- This is the moving part of the release valve in an oil-locked seatpost. Datum: its lower end, valve shut.
- A 3 mm push rod lifts it from below by 1.7 mm.
- It passes a 3 × 1.5 O-ring between 4.8 and 6.8 mm, then a 3.1 mm guide hole up to 8 mm.
- Above that, oil enters a 3.8 mm chamber and leaves sideways at 10.2 mm.
- The plastic seat has a 3.2 mm bore with a 45° chamfer that starts at 13.8 mm and opens to 3.6 mm. The plunger goes in from above, through this bore.
- A spring, 3.2 mm inside and 4.2 mm outside, presses down on it from 16 mm up, inside a 5.2 mm bore.
- Oil at up to 12 MPa above must hold it shut, and opening takes about 105 N.
- 20,000 a year.

Pressure has to help the seal, so the head sits above the seat and closes downwards. It is a 90° cone growing to 4.2 mm, which matches the seat's chamfer and is wider than its 3.6 mm mouth.

The stem is 3 mm, the largest round size that passes the 3.2 mm seat with some clearance. A tapered tip leads it through the O-ring. Above the guide it necks to 2 mm, which opens 4.9 mm² for oil through the seat. The neck still carries the 105 N opening push at only 33 MPa.

On top, a 3 mm spigot 1.5 mm long centres the spring, which rests on the shoulder around it.

I turn it from 303 stainless bar, which cuts cleanly at this size, then tumble and passivate it. Everything is concentric, so it needs no other machining.

The model, in OpenSCAD:

```openscad
// Valve plunger.

$fn = 96;

STEM_D = 3;
STEM_X = 10;
CHAMBER_X = 18;
SEAT_X = 22;
SEAT_L = 2;
SEAT_BORE = 3.2;
SEAT_CHAMFER = 0.2;
POPPET_D = 4.2;
NECK_OF_VALVE = 2;
PLUNGER_L = 16;

SEAT_TOP = SEAT_X + SEAT_L;
STEM_L = CHAMBER_X - STEM_X;
POPPET_TIP = SEAT_TOP - SEAT_CHAMFER - SEAT_BORE / 2 - STEM_X;  // a 90 degree poppet, which the rider's load presses into its seat
PLUNGER_OUT = [  // [x, diameter]
    [0, STEM_D - 0.6],
    [0.6, STEM_D],
    [STEM_L, STEM_D],
    [STEM_L, NECK_OF_VALVE],
    for (d = [NECK_OF_VALVE, POPPET_D]) [POPPET_TIP + d / 2, d],
    [PLUNGER_L, POPPET_D],
    [PLUNGER_L, STEM_D],
    [PLUNGER_L + 1.5, STEM_D]
];

rotate([0, 90, 0])
    rotate_extrude()
        polygon([
            [0, 0],
            for (p = PLUNGER_OUT) [p[1] / 2, p[0]],
            [0, PLUNGER_L + 1.5]
        ]);
```
